One half of the skin of a robot's upper arm, 120 a year, covers the side z > 0 and meets its counterpart at z = 0; x runs along the arm from the shoulder hinge, whose axis is z. Underneath lie a fork cheek that reaches z = 43.5 round the hinge and runs on at that height, 34 mm wide, to x = 63, a 68 mm tube from x = 63 to 164 with M2.5 threads at x = 96 and 154 on its crest, and a 62 mm motor housing up to x = 221, where the next link's skin begins and turns against this one; the shoulder's drum, 43 mm in radius and 32.5 mm in half height, turns in the gap of the fork, which opens up to x = 48. It is a visible surface that people touch and bump, and it must come off for repair without disturbing the joints.

A large visible skin, 120 times a year, justifies a mould, so this is ABS with a 2 mm wall, painted. Everything is laid out to pull along z: the walls lean, and both screws run in the same direction, so the mould needs no slides and nothing is drilled afterwards.

The shell is 263.5 mm long and tapers from 84 to 73 mm across. At the hinge it rises to z = 47.5, which leaves 2 mm inside over the middle of the cheek. Its end is rounded to the drum's radius. Its edges pass 1 mm over the drum's ends, and a lip on each side lines the end of the fork's gap. At the far end it stops at x = 220.5, so 0.5 mm stays free where the next link turns.

The crown stays at z = 47.5 as far as x = 60, for the sake of the cheek's end: above its corners, at x = 63 and y = ±17, this leaves about 1 mm. With a crown of 46.5 at x = 60, less than 0.1 mm would be left, and a moulding of this length would touch there and not sit down on the tube. The cheek on the other side reaches nearly as far out, so the designer of the other half is asked for the same 1 mm.

Two bosses take countersunk M2.5 screws, whose heads lie 0.9 and 0.8 mm below the surface. Beside each a rib sits on the tube, so the shell rests on metal and does not rattle. Where they meet the crown, the ribs are 2.1 mm thick and the lips 2.5 mm, more than the wall, so they leave sink marks outside. Thinner ones could not be moulded: at 1.2 mm there, which would hardly sink, the draft takes 0.8 mm over 40 mm of depth and would leave 0.4 mm at the seam. So the marks are filled and sanded by hand before painting, which 120 shells a year allow.

The model, in FreeCAD:

```python
"""Upper arm outer shell."""

import math
import FreeCAD as App
import Part
from FreeCAD import Vector

DRAFT, LEAN, SHUT_OFF = 0.6, 1.2, 3  # degrees, on mouldings: plain walls and ribs, sculpted walls, and where steel shuts on steel
UPPER_SEAM = 221
SHELL = 2
SHELL_GAP = 0.5
SHELL_SCREW = 2.5
SCREW_CLEARANCE = 2.9
DRUM_R = 43
DRUM_HALF = 32.5
SHOULDER_THROAT = 48
# x, y0, y1, z0, z1, fullness; the crown stays high as far as x = 60, to clear the corners of the cheek's end
UPPER_ROWS = [(-43, -43, 43, -47.5, 47.5, 6.3), (10, -43, 43, -47.5, 47.5, 6), (60, -42, 42, -47.5, 47.5, 3.5), (110, -40, 40, -43, 43, 2.4), (170, -38, 38, -39.5, 39.5, 2.1),
              (UPPER_SEAM - SHELL_GAP, -36.5, 36.5, -37.5, 37.5, 2.1)]
SPAR_D = 68


def slope(degrees):
    return math.tan(math.radians(degrees))


def spline(points, start, end):
    """A smooth cubic curve through points at even parameters, with the given derivatives at its ends."""
    last = len(points) - 1
    diagonal = [2] + [4] * (last - 1) + [2]
    poles = [points[0] * 3 + start] + [p * 6 for p in points[1:-1]] + [points[-1] * 3 - end]
    for i in range(1, last + 1):
        poles[i] = poles[i] - poles[i - 1] * (1 / diagonal[i - 1])
        diagonal[i] -= 1 / diagonal[i - 1]
    poles[last] = poles[last] * (1 / diagonal[last])
    for i in range(last - 1, -1, -1):
        poles[i] = (poles[i] - poles[i + 1]) * (1 / diagonal[i])
    poles = [points[0], points[0] + start * (1 / 3)] + poles[1:-1] + [points[-1] - end * (1 / 3), points[-1]]
    curve = Part.BSplineCurve()
    curve.buildFromPolesMultsKnots(poles, [4] + [1] * (last - 1) + [4], [float(i) for i in range(last + 1)], False, 3)
    return curve.toShape()


def section(x, y0, y1, low, high, n, rake):
    """Half an outline across X at x, from the height low to its crown. n: 2 an ellipse, 6 nearly square. Its sides lean in, and its crown lies rake degrees further along X."""
    y, half, tall = (y0 + y1) / 2, (y1 - y0) / 2, high - low
    lean, ahead = slope(LEAN) * abs(tall), slope(rake) * abs(tall)
    fine = []
    for k in range(401):
        t = k * math.pi / 400
        r = math.sin(t) ** (2 / n) if 0 < k < 400 else 0
        fine.append(Vector(x + ahead * r, y + (half - lean * r) * math.copysign(abs(math.cos(t)) ** (2 / n), math.cos(t)), low + tall * r))
    run = [0]
    for a, b in zip(fine, fine[1:]):
        run.append(run[-1] + (b - a).Length)
    points = [fine[0]]
    for k in range(1, 14):
        s = run[-1] * k / 14
        i = max(j for j in range(400) if run[j] <= s)
        points.append(fine[i] + (fine[i + 1] - fine[i]) * ((s - run[i]) / (run[i + 1] - run[i])))
    points.append(fine[-1])
    start, end = [Vector(way * ahead, -lean, way * tall).normalize() * (run[-1] / 14) for way in (1, -1)]
    return Part.Wire([spline(points, start, end), Part.LineSegment(points[-1], points[0]).toShape()])


def even(rows, count, span=5):
    """Rows at even steps, on curves that pass through the given ones and never overshoot them. The first span columns are lengths."""
    steps = [math.dist(a[:span], b[:span]) for a, b in zip(rows, rows[1:])]
    rates = [[(v - u) / h for u, v in zip(a, b)] for a, b, h in zip(rows, rows[1:], steps)]
    slopes = [rates[0], *([2 * p * q / (p + q) if p * q > 0 else 0 for p, q in zip(a, b)] for a, b in zip(rates, rates[1:])), rates[-1]]
    out = []
    for i in range(count):
        s, k = i * sum(steps) / (count - 1), 0
        while k < len(steps) - 1 and s > steps[k]:
            s, k = s - steps[k], k + 1
        t, h = s / steps[k], steps[k]
        out.append([(1 + 2 * t) * (1 - t) ** 2 * a + t * (1 - t) ** 2 * h * p + t * t * (3 - 2 * t) * b + t * t * (t - 1) * h * q
                    for a, b, p, q in zip(rows[k], rows[k + 1], slopes[k], slopes[k + 1])])
    return out


def barrel(row, depth):
    """Rows that round an end off about Z, from its tip inward."""
    x, y0, y1, z0, z1, n = row
    y = (y0 + y1) / 2
    return [(x + depth * (1 - math.sqrt(1 - f * f)), y + (y0 - y) * f, y + (y1 - y) * f, z0 * (1 - 0.2 * (1 - f) ** 2), z1 * (1 - 0.2 * (1 - f) ** 2), n)
            for f in (0.12, 0.25, 0.4, 0.55, 0.7, 0.82, 0.92, 0.98, 1)]


def hull(rows, start, wall=0, count=22):
    """The upper half of a smooth solid along X through rows; it reaches a little past z = 0. With wall: the room inside it, which runs past the open end.
    start: the radius of a barrel that closes that end."""
    if wall:
        inner = []
        for k, r in enumerate(rows):
            a, b = rows[max(k - 1, 0)], rows[min(k + 1, len(rows) - 1)]
            inner.append((r[0], *(r[i] + wall * math.hypot(1, (b[i] - a[i]) / (b[0] - a[0])) * (1 if i % 2 else -1) for i in range(1, 5)), r[5]))
        rows = [(inner[0][0] + wall, *inner[0][1:]), *inner[1:-1], (inner[-1][0] + 3, *inner[-1][1:])]
    rows = even([*barrel(rows[0], start - wall), *rows[1:]], count)
    first, last = DRAFT, SHUT_OFF if wall else DRAFT
    sections = []
    for x, y0, y1, z0, z1, n in rows:
        rake = first - (first + last) * (x - rows[0][0]) / (rows[-1][0] - rows[0][0])
        sections.append(section(x, y0, y1, -1 if wall else -0.5, z1, n, rake))
    return Part.makeLoft(sections, True, False, False, 8)


def outline(corners, z):
    """A wire at height z through corners (x, y, radius)."""
    points, edges, ends = [Vector(x, y, z) for x, y, r in corners], [], []
    for k, (x, y, r) in enumerate(corners):
        p = points[k]
        a, b = (points[k - 1] - p).normalize(), (points[(k + 1) % len(points)] - p).normalize()
        half = a.getAngle(b) / 2
        middle = p + (a + b).normalize() * (r / math.sin(half) - r)
        ends.append((p + a * (r / math.tan(half)), middle, p + b * (r / math.tan(half))))
    for k, (a, middle, b) in enumerate(ends):
        if corners[k][2]:
            edges.append(Part.Arc(a, middle, b).toShape())
        following = ends[(k + 1) % len(ends)][0]
        if (following - b).Length > 1e-6:
            edges.append(Part.LineSegment(b, following).toShape())
    return Part.Wire(edges)


def drawn_in(corners, by):
    """The corners of an outline that lies so far inside this one."""
    points, out = [Vector(x, y, 0) for x, y, r in corners], []
    way = math.copysign(1, sum(points[k - 1].cross(p).z for k, p in enumerate(points)))
    for k, p in enumerate(points):
        u, v = (p - points[k - 1]).normalize(), (points[(k + 1) % len(points)] - p).normalize()
        a, b = Vector(-u.y, u.x, 0) * way, Vector(-v.y, v.x, 0) * way
        q, r = p + (a + b) * (by / (1 + a.dot(b))), corners[k][2]
        out.append((q.x, q.y, r and r - by * math.copysign(1, a.cross(b).z * way)))
    return out


def tapered(corners, low, high, true_at, angle=DRAFT):
    """A prism with draft: it narrows from low to high, and has the corners' size at true_at."""
    wires = []
    for z in (low, high):
        inset = slope(angle) * (z - true_at) * math.copysign(1, high - low)
        wires.append(outline(drawn_in(corners, inset), z))
    return Part.makeLoft(wires, True, True)


def frame(x, y):
    return [(x[0], y[0], 0), (x[1], y[0], 0), (x[1], y[1], 0), (x[0], y[1], 0)]


RIB, FAR = 1.4, 2000
TAIL = 17  # half width of the cheeks at the fork's base
FIXINGS = [(x, length - 2.5) for x, length in ((96, 12), (154, 8))]  # x, stand


def wedge(half):
    """Two faces across Y that lean in from the parting."""
    return tapered(frame((-200, 200), (-half, half)), -2, 60, 0)


def saddle(d, x):
    """A rib that sits on a round part of diameter d."""
    rod = Part.makeCylinder(d / 2, 4)
    rod.rotate(Vector(0, 0, 0), Vector(0, 1, 0), 90)
    rod.translate(Vector(x - 2, 0, 0))
    return tapered(frame((x - RIB / 2, x + RIB / 2), (-60, 60)), 60, -2, 8).cut(rod)


def screw_boss(x, stand):
    high = stand + 3
    return Part.makeCone(3.2, 3.2 + slope(DRAFT) * high, high, Vector(x, 0, SPAR_D / 2))


def countersink(x, stand):
    head, r = 1.12 * SHELL_SCREW, SCREW_CLEARANCE / 2
    profile = [(0, -1), (r, -1), (r, stand + r - head), (head, stand), (head + 0.1, stand + 4), (0, stand + 4), (0, -1)]
    face = Part.Face(Part.makePolygon([Vector(u, 0, v) for u, v in profile]))
    return face.revolve(Vector(0, 0, 0), Vector(0, 0, 1), 360).translated(Vector(x, 0, SPAR_D / 2))


def throat(x, gap, y, bevel, grow=0):
    """The gap of a fork, with a round lip on each side; with grow, the wall behind it."""
    lip = [(x, y, 12), (x + bevel[0], y + bevel[1], 0), (x + bevel[0], 70, 0), (-70, 70, 0)]
    corners = drawn_in(lip + [(u, -v, r) for u, v, r in lip[::-1]], -grow)
    if grow:
        return tapered(corners, -2, gap + 20, 0, -DRAFT)
    return tapered(corners, -2, gap, gap)


outside = hull(UPPER_ROWS, DRUM_R, count=28)
room = hull(UPPER_ROWS, DRUM_R, SHELL, count=28)
beyond = Part.makeBox(2 * FAR, 2 * FAR, FAR, Vector(-FAR, -FAR, -FAR))

lips = throat(SHOULDER_THROAT, DRUM_HALF + 1, 33.4, (18, 12.5), SHELL - 0.2)
lips = lips.cut(wedge(TAIL + 1))
lips = lips.cut(tapered(frame((-90, SHOULDER_THROAT - 0.1), (-90, 90)), -3, 60, DRUM_HALF + 1))
saddles = [saddle(SPAR_D + 0.1, x + 7) for x, stand in FIXINGS]
bosses = [screw_boss(x, stand) for x, stand in FIXINGS]
for rib in [lips, *saddles, *bosses]:
    room = room.cut(rib)

result = outside.cut(room).cut(beyond)
for x, stand in FIXINGS:
    result = result.cut(countersink(x, stand))
result = result.cut(throat(SHOULDER_THROAT, DRUM_HALF + 1, 33.4, (18, 12.5)))
Part.show(result)
```
